Small axles and drive ears in a robot hand swing back and forth in aluminium walls, which would soon wear. Each of these pivots needs a bearing.

Requirements:
- Steel axle, 2.97 mm across, slow swinging through up to 82°.
- Hole in the wall: 4.00 mm, in most places with a 0.3 mm chamfer at its mouth.
- The thinnest walls are 2.2 mm, and links move close to their inner faces, so nothing may stand out there.
- Up to 120 N across each bearing.
- Play on the axle no more than 0.05 mm, because it adds up at the fingertip.
- No regular greasing; dry rooms.
- Twenty-three in each hand, 9,200 a year, all the same.

A rolling bearing doesn't fit between a 3 mm axle and a 4 mm hole, so this is a plain sleeve of phosphor bronze, with a wall of half a millimetre. At 9,200 a year it is a quick job for a bar lathe.

The length is 2.2 mm, which just fills the thinnest wall. The pressure is then 120 / (3 × 2.2) = 18 MPa, modest for bronze at slow swinging. Solid bronze doesn't lubricate itself, though, and would wear if it ran dry on the steel. Each bore therefore gets a film of grease once, at assembly, before its axle or ear goes in.

The outside is 4.02 mm, so the sleeve is pressed in 0.02 tight and needs no other hold. That squeezes the bore by about 0.01 mm. I therefore make it 3.01 mm, and it ends at 3.00, with 0.03 mm of play on the axle.

One end tapers by 0.12 mm in radius over 0.3 mm. It finds the hole and starts the press straight.

The model, in CadQuery:

```python
"""Axle bush."""

import cadquery as cq

AXLE = 3

BORE, OUTSIDE, LONG = AXLE + 0.01, 4.02, 2.2  # bore, outside, length

result = (
    cq.Workplane("XZ")
    .polyline([
        (BORE / 2, 0),
        (OUTSIDE / 2, 0),
        (OUTSIDE / 2, LONG - 0.3),
        (OUTSIDE / 2 - 0.12, LONG),
        (BORE / 2, LONG),
    ])
    .close()
    .revolve(360, (0, 0, 0), (0, 1, 0))
)
```
